Please design the piece that holds two 17 kg batteries down in a rover that bounces and may roll over.

The batteries stand side by side, 14 mm apart, with their tops level; take the middle of that gap at top height as datum. They stand in a tray bolted to the floor, whose rim rises 16 mm round their feet. Two M6 rods rise through the gap, 100 mm apart along it, and end 14 mm above the tops. They take locknuts.

A cable of 8 mm diameter crosses the gap 85 mm from the middle. Finger wells under the handles begin 43 mm to either side of the gap's centre line. An insulated lid hangs 20 mm above the battery tops.

Allow for three times the batteries' weight upward, 1,000 N in all. The bay is ventilated and dry, but it does see battery gas. The batteries are changed with hand tools. Fifty a year are needed.

One bridge across the gap can hold both batteries by their inner edges. Their weight lies farther out, so an upward jolt tips their outer sides up, but only a little: the tray's rim stops their feet, and their tops come to lean on the rods. I fold it from 3 mm 5052 sheet, a light job for laser and press brake.

It is a channel with its flat base on the batteries and its walls turned up, so no edge digs into the cases and the walls stiffen it lengthwise. At 56 mm wide it covers 21 mm of each battery and stays 15 mm short of the finger wells. Its 144 mm length ends 9 mm before the crossing cable. The walls are 18 mm high, which leaves 2 mm under the lid.

Across the base, each battery pushes up with 500 N. As it tips, it bears where the flat base runs into the bend, 22 mm from the rods' line. The section through the two 6.6 mm holes then sees about 56 MPa, well within this alloy's strength.

The nuts sit down between the walls, open to a socket from above.

CAD program (build123d, mm):

```python
"""Battery clamp."""

from build123d import *

CLEAR = {3: 3.4, 4: 4.5, 5: 5.5, 6: 6.6, 8: 9, 10: 11}
TRAY_T = 3
TIE_Y = 50
CLAMP_L, CLAMP_W, CLAMP_H = 144, 56, 18


def channel(width, height, t):
    """A folded U, open upward, with an inside radius of one thickness."""
    with BuildSketch() as section:
        with Locations((0, height)):
            RectangleRounded(width, 2 * height, 2 * t)
            RectangleRounded(width - 2 * t, 2 * (height - t), t, mode=Mode.SUBTRACT)
        with Locations((0, 2 * height)):
            Rectangle(2 * width, 2 * height, mode=Mode.SUBTRACT)
    return section.sketch


section = channel(CLAMP_W, CLAMP_H, TRAY_T)
with BuildPart() as clamp:
    extrude(Plane.XZ * section, amount=CLAMP_L / 2, both=True)
    with GridLocations(0, 2 * TIE_Y, 1, 2):
        Hole(CLEAR[6] / 2)

result = clamp.part
```
